One ring closes each end of a motor's rotor core and carries the putty that balances the rotor.

- Datum: the core's end face, z = 0, z away from the core.
- Shaft: 50.06 across. No key reaches the ring, and it can be heated to 200 °C for fitting. At one end a shaft collar, 58 across, stands at z = 6.
- Core: eight flats, 102 across. Magnets lie on them and end 0.5 mm inside the end face.
- Around it: winding ends with 119 mm of clear bore.
- Ahead of it: a fixed bearing ring at z = 13.
- Putty: patches of about 1.3 g. At 4,500 rpm each pulls outward with 12 N.
- Oil-free inside, about 100 °C.
- 6,000 a year.

A patch of putty that relied on its bond alone could be thrown into the winding. So the ring is a shallow cup: its rim stands outside the putty and takes the 12 N in plain contact.

It is turned from 11SMnPb30, which cuts fast and is strong enough for a part that carries no torque. The web is 6 mm thick and just fills the space between core and collar. The rim is 98 outside and 88 inside, and rises 4 mm above the web to z = 10. That leaves 3 mm to the fixed bearing ring.

At 98 the ring stays inside the core's 102 mm flats. Steel that reached over the magnets' ends would draw off some of their field.

The 50 mm bore is 0.06 tight on the shaft and opens by about 0.11 at 200 °C. Both its edges have 0.5 mm chamfers, so either side starts on the shaft.

The model, in FreeCAD:

```python
"""Balancing ring. Closes the core at z = 0; its rim holds the balancing putty."""

import FreeCAD as App
import Part
from FreeCAD import Vector

LEAD_IN = 0.5  # chamfer of the bore's two edges and the rim's outer edge
CORE_BORE = 50
BALANCE_D, BALANCE_L, BALANCE_RIM_D, BALANCE_WEB = 98, 10, 88, 6


def turned(*outline):
    """A body of revolution about z. Each corner is (diameter, z)."""
    points = [Vector(d / 2, 0, z) for d, z in outline]
    half = Part.Face(Part.makePolygon(points + points[:1]))
    return half.revolve(Vector(0, 0, 0), Vector(0, 0, 1), 360)


c = LEAD_IN
ring = turned((CORE_BORE + 2 * c, 0), (BALANCE_D, 0), (BALANCE_D, BALANCE_L - c), (BALANCE_D - 2 * c, BALANCE_L), (BALANCE_RIM_D, BALANCE_L), (BALANCE_RIM_D, BALANCE_WEB),
              (CORE_BORE + 2 * c, BALANCE_WEB), (CORE_BORE, BALANCE_WEB - c), (CORE_BORE, c))

result = ring
Part.show(result)
```
